- Input shaft of a hollow cycloidal joint. It drives two discs round, half a turn apart, each with a throw of 2 mm.
- Positions along the axis, from the rear end:
  - rear bearing, 60 bore, 0 to 10 mm
  - input gear, 60 bore, 10 to 26 mm, driven through a 5 mm key 14 long
  - needle bearings of the discs, 70 bore, without inner rings, 37.2 to 51.2 and 51.4 to 65.4 mm
  - front bearing, 60 bore, 66.6 to 76.6 mm
- One disc goes on from each end.
- A fixed tube of 45 mm diameter passes through the middle and must not be touched.
- Torque on the shaft: 35 N m rated, 95 N m at the peak, shared by both discs.
- Speed: up to 1,000 rpm, in gear oil.
- 800 a year.

The throw is small, so the forces are large: at the peak each disc pushes across its cam with 95 / 2 / 0.002 = 24 kN. The needles run straight on the cams, which therefore have to be raceways. I take 16MnCr5, turned, with the cams milled, then case-hardened and ground.

The bore is 47 mm and clears the tube by 1 mm all round. The cams are 70 mm across and offset 2 mm to opposite sides, so the discs' side forces cancel and only a couple is left for the two end bearings.

Between and beside the cams runs a collar of 65.6 mm. It lies 0.2 mm below the low side of each cam, so a needle bearing slides on from its end without catching. The collar's ends are the shoulders for the gear and the front bearing. The keyseat is 3 mm deep and leaves 3.5 mm of wall over the bore.

The part in build123d (millimetres):

```python
"""Large eccentric shaft. z = 0 is the joint's output face; the shaft's rear end lies at z = -116.6 and its front end at z = -40."""

import math
from dataclasses import dataclass
from build123d import *

KEY_DEPTH = {3: (1.8, 1.4), 4: (2.5, 1.8), 5: (3, 2.3), 6: (3.5, 2.8), 8: (4, 3.3)}  # DIN 6885: in the shaft, in the hub
LEAD = 0.5  # lead-in chamfer
SNUG = 0.015  # added to a k5 bearing seat


@dataclass(frozen=True)
class Motor:
    """A bought servo motor with brake and resolver, its flange and shaft made to order; its face is z = 0 and its shaft points to +z."""
    name: str
    square: float
    lengths: tuple  # flange, stator, brake, resolver
    spigot: float
    bolt_circle: float
    screw: tuple  # size, length
    shaft: tuple  # diameter, length, key
    rotor: tuple  # diameter, length
    grams: tuple  # stator, rotor, brake, resolver
    rating: str

    @property
    def spots(self):
        return ring_of(self.bolt_circle / 2, 4, 45)

    @property
    def socket(self):
        return front(self.square / 4, z=self.lengths[3] / 2 - sum(self.lengths))


BIG_MOTOR = Motor("Large", 108, (10, 110, 42, 26), 95, 115, (6, 20), (16, 40, 5), (60, 85), (4300, 1500, 1100, 200),
                  "2.5 kW, 8 N m, peak 22 N m, 4500 rpm, with shaft seal, resolver and 24 V brake 18 N m")


@dataclass(frozen=True)
class Stop:
    """The end stop of a joint: a hoop round the clamp ring, keyed to it on one side and met by a dog on the other."""
    radius: float  # of the dog's path
    seat: float  # radius of the clamp ring inside the hoop
    band: tuple  # the hoop's section: width, thickness
    key: tuple  # its dovetail: width, depth
    dowel: tuple  # through clamp ring and pin ring into the casting: diameter, length


@dataclass(frozen=True)
class Module:
    """A hollow cycloidal joint. Its output face is z = 0, and its motor lies toward +x and -z."""
    name: str
    motor: Motor
    main: tuple  # crossed roller bearing: bore, outside, width
    flange: tuple  # output flange: diameter, thickness
    seal: tuple  # output seal: bore, outside, width
    outer: float
    spigot: float
    well: tuple  # counterbore of the casting: diameter, thickness of its floor
    mount: tuple  # screws into the casting: radius, size, length
    clamp: tuple  # screws of the clamp ring: size, length
    link: tuple  # screws through the link: size, length, thickness of the link, its centre hole
    pressure_ring: float  # thickness of the steel under their heads
    keeper: tuple  # screws of the output flange: radius, size, length
    hub_dowel: tuple  # four between output flange and hub: radius, diameter, length
    case: tuple  # screws of the gear case: radius, size, length, count
    rim: tuple  # the hub's shoulder: diameter, thickness
    lobes: int
    throw: float
    pins: tuple  # ring pins: radius, diameter
    drive: tuple  # drive pins: radius, diameter, length, roller's diameter
    disc: float  # thickness
    cam: tuple  # needle bearing: bore, outside
    journal: tuple  # bearings of the eccentric shaft
    key: int
    tube: tuple  # bore, outside
    tube_seal: tuple
    gear: tuple  # module, teeth of the wheel, teeth of the pinion, width
    length: float  # to the motor's face
    dowel: int
    stop: Stop = None

    @property
    def z_clamp(self):
        return -self.flange[1]

    @property
    def z_brim(self):
        return self.z_clamp + self.stop.band[1] + HOOP_END_PLAY

    @property
    def z_seat(self):
        return self.z_clamp - self.main[2]

    @property
    def z_hub(self):
        return self.z_seat - self.rim[1]

    @property
    def z_plate(self):
        return self.z_hub - 2 * self.disc - 3 * END_PLAY

    @property
    def z_case(self):
        return self.z_plate - THRUST_PLATE - CASE_SPIGOT

    @property
    def z_gear(self):
        return self.z_case - GEAR_ROOF

    @property
    def z_floor(self):
        return self.z_gear - self.gear[3] - GEAR_GAP

    @property
    def ring_bore(self):
        return 2 * self.pins[0] - self.pins[1] + 4 * self.throw + 0.8

    @property
    def offset(self):
        return self.gear[0] * (self.gear[1] + self.gear[2]) / 2

    @property
    def mount_spots(self):
        return ring_of(self.mount[0], 12, 15)[1:-1]

    @property
    def link_spots(self):
        return ring_of(self.drive[0], DRIVE_PINS, 180 / DRIVE_PINS)

    @property
    def clamp_spots(self):
        return [polar(self.mount[0], way * angle) for angle in CLAMP_SCREWS for way in (1, -1)]

    @property
    def case_spots(self):
        radius, _, _, count = self.case
        return [polar(radius, 180 + CASE_ARC * (k / (count - 1) - 0.5)) for k in range(count)]

    @property
    def hub_dowel_spots(self):
        return ring_of(self.hub_dowel[0], 4, 180 / DRIVE_PINS)

    @property
    def seat_dowel_spots(self):
        return ring_of(self.mount[0], 2, 90)


LARGE = Module("Large", BIG_MOTOR, main=(150, 210, 25), flange=(170, 20), seal=(170, 190, 8), outer=274, spigot=234, well=(304, 24),
               mount=(125, 8, 45), clamp=(6, 20), link=(12, 65, 18, 82), pressure_ring=10, keeper=(44, 6, 25), hub_dowel=(45, 8, 30),
               case=(111, 5, 55, 11), rim=(168, 6),
               lobes=30, throw=2, pins=(98, 12), drive=(60, 20, 50, 26), disc=14, cam=(70, 84), journal=(60, 78, 10), key=5,
               tube=(34, 45), tube_seal=(45, 62, 8), gear=(1.5, 91, 21, 14), length=130, dowel=8,
               stop=Stop(144.5, 133, band=(5.5, 12), key=(56, 16), dowel=(8, 55)))
END_PLAY, THRUST_PLATE, CASE_SPIGOT, GEAR_GAP, GEAR_ROOF = 0.2, 2, 4, 2, 5
DRIVE_PINS = 8
CLAMP_SCREWS, CASE_ARC = (25, 120), 275  # angles to each side of the motor; the arc that the gear case's screws span, opposite it
HOOP_END_PLAY = 0.5


def facing(origin, normal, across):
    """A work plane whose z looks out of the piece."""
    return Plane(origin=origin, z_dir=normal, x_dir=across)


def left(x, y=0, z=0):
    return facing((x, y, z), (-1, 0, 0), (0, 0, 1))


def right(x, y=0, z=0):
    return facing((x, y, z), (1, 0, 0), (0, 0, 1))


def front(y, x=0, z=0):
    return facing((x, y, z), (0, 1, 0), (-1, 0, 0))


def top(z, x=0, y=0):
    return facing((x, y, z), (0, 0, 1), (1, 0, 0))


def polar(radius, angle):
    return radius * math.cos(math.radians(angle)), radius * math.sin(math.radians(angle))


def ring_of(radius, count, start=0):
    return [polar(radius, start + 360 * k / count) for k in range(count)]


def chamfered(profile):
    """The corners (r, z) of a turned profile; a third figure chamfers its corner."""
    out = []
    for before, here, after in zip([profile[-1], *profile], profile, [*profile[1:], profile[0]]):
        for other in (before, after) if len(here) > 2 else ():
            share = here[2] / math.dist(here[:2], other[:2])
            out.append((here[0] + (other[0] - here[0]) * share, here[1] + (other[1] - here[1]) * share))
        if len(here) == 2:
            out.append(here)
    return out


def turned(profile, plane=Plane.XY):
    """A solid of revolution about the plane's z."""
    with BuildPart() as solid:
        with BuildSketch(Plane.XZ):
            with BuildLine():
                Polyline(*chamfered(profile), close=True)
            make_face()
        revolve(axis=Axis.Z)
    return plane.location * solid.part


def closed(side):
    """A list of (radius, z), closed along the axis."""
    return [(0, side[0][1]), *side, (0, side[-1][1])]


def rod(plane, d, z0, z1, at=(0, 0)):
    return Solid.make_cylinder(d / 2, z1 - z0, facing(plane.from_local_coords((*at, z0)), plane.z_dir, plane.x_dir))


def block(plane, wide, high, corner, z0, z1, at=(0, 0)):
    with BuildPart() as solid:
        with BuildSketch(plane.offset(z0)):
            with Locations(at):
                RectangleRounded(wide, high, corner) if corner else Rectangle(wide, high)
        extrude(amount=z1 - z0)
    return solid.part


@dataclass
class Cut:
    """Holes or pockets at spots of a work plane, running down from it."""
    kind: str  # drill, tap, ream, bore, pocket, rim or mouth for the edge of a face or a hole, or back for a spot face or groove behind a narrower bore
    plane: Plane
    spots: list
    size: object  # a diameter; for a pocket or a rim, width, height and corner radius
    depth: float
    through: bool = False
    pitch: float = 0
    cored: float = 0  # diameter of the hole that is there before
    over: float = 0  # how far metal stands above the plane
    lead: float = 0
    fit: bool = False  # bored to H7, as is every bore with a lead-in


CENTRE = [(0, 0)]


def pocket(plane, size, depth, spots=CENTRE, **more):
    return Cut("pocket", plane, spots, size, depth, **more)


def rim_chip(wide, high, corner, depth):
    """What a chamfer takes off the rim of a face; it reaches past the edge for the draft of a cast wall."""
    if wide == high == 2 * corner:
        return turned([(corner - depth, 0), (corner + 1, -depth - 1), (corner + 1, 0)])
    with BuildPart() as chip:
        add(block(Plane.XY, wide + 2, high + 2, corner + 1, -depth - 2, 0))
        with BuildSketch(top(-depth - 2)):
            RectangleRounded(wide + 4, high + 4, corner + 2)
        extrude(amount=depth + 3, taper=45, mode=Mode.SUBTRACT)
    return chip.part


def pilot_drill(cut):
    """Diameter and full depth of the drill that goes ahead of a tap or reamer."""
    if cut.kind == "tap":
        return round((cut.size - cut.pitch) * 20) / 20, cut.depth + 2 * cut.pitch
    return cut.size - 0.2, cut.depth + 1


def cutters(cut):
    r, low = 0 if cut.kind in ("pocket", "rim") else cut.size / 2, -cut.depth - 0.5 * cut.through
    if cut.kind == "pocket":
        tool = block(Plane.XY, *cut.size, low, cut.over)
    elif cut.kind == "rim":
        tool = rim_chip(*cut.size, cut.depth)
    elif cut.kind == "mouth":
        tool = turned(closed([(r + cut.lead + 1, 1), (r - 1, low - 1)]))
    elif cut.kind in ("tap", "ream") and not cut.through:
        d, deep = pilot_drill(cut)
        tool = turned([(0, cut.over), (r, cut.over), (r, low), (d / 2, low), (d / 2, -deep), (0, -deep - d / 2 * math.tan(math.radians(20)))])
    elif cut.lead:
        tool = turned(closed([(r + cut.lead, 0), (r, -cut.lead), (r, low)]))
    else:
        tool = rod(Plane.XY, cut.size, low, cut.over)
    return [cut.plane.location * Pos(*spot) * tool for spot in cut.spots]


def machine(cuts):
    for cut in cuts:
        add(cutters(cut), mode=Mode.SUBTRACT)


def key_seats(d, key, z0, z1, count=1, over=0.2):
    """A keyseat on the +x side of a shaft, and a second one opposite."""
    sides = right(d / 2, z=(z0 + z1) / 2), left(-d / 2, z=(z0 + z1) / 2)
    return [pocket(side, (z1 - z0, key, key / 2 - 0.001), KEY_DEPTH[key][0], over=over) for side in sides[:count]]


def cam_spans(m):
    """Centre, lower and upper end of each cam."""
    middle = (m.z_hub + m.z_plate) / 2
    return [(m.throw, middle + 1, m.z_hub), (-m.throw, m.z_plate, middle - 1)]


def eccentric_profile(m):
    bore, journal, collar = m.tube[1] / 2 + 1, (m.journal[0] + SNUG) / 2, m.cam[0] / 2 - m.throw - 0.2
    nose, tail = m.z_hub + 1 + m.journal[2], m.z_floor - m.journal[2]
    return [(bore, tail), (journal, tail, LEAD), (journal, m.z_gear), (collar, m.z_gear), (collar, m.z_hub + 1),
            (journal, m.z_hub + 1), (journal, nose, LEAD), (bore, nose)]


def eccentric_cuts(m):
    return key_seats(m.journal[0], m.key, m.z_floor + 1, m.z_gear - 1)


m = LARGE

with BuildPart() as shaft:
    add(turned(eccentric_profile(m)))
    for x, z0, z1 in cam_spans(m):
        with BuildSketch(top(z0)):
            with Locations((x, 0)):
                Circle(m.cam[0] / 2)
            Circle(m.tube[1] / 2 + 1, mode=Mode.SUBTRACT)
        extrude(amount=z1 - z0)
    machine(eccentric_cuts(m))

result = shaft.part
```
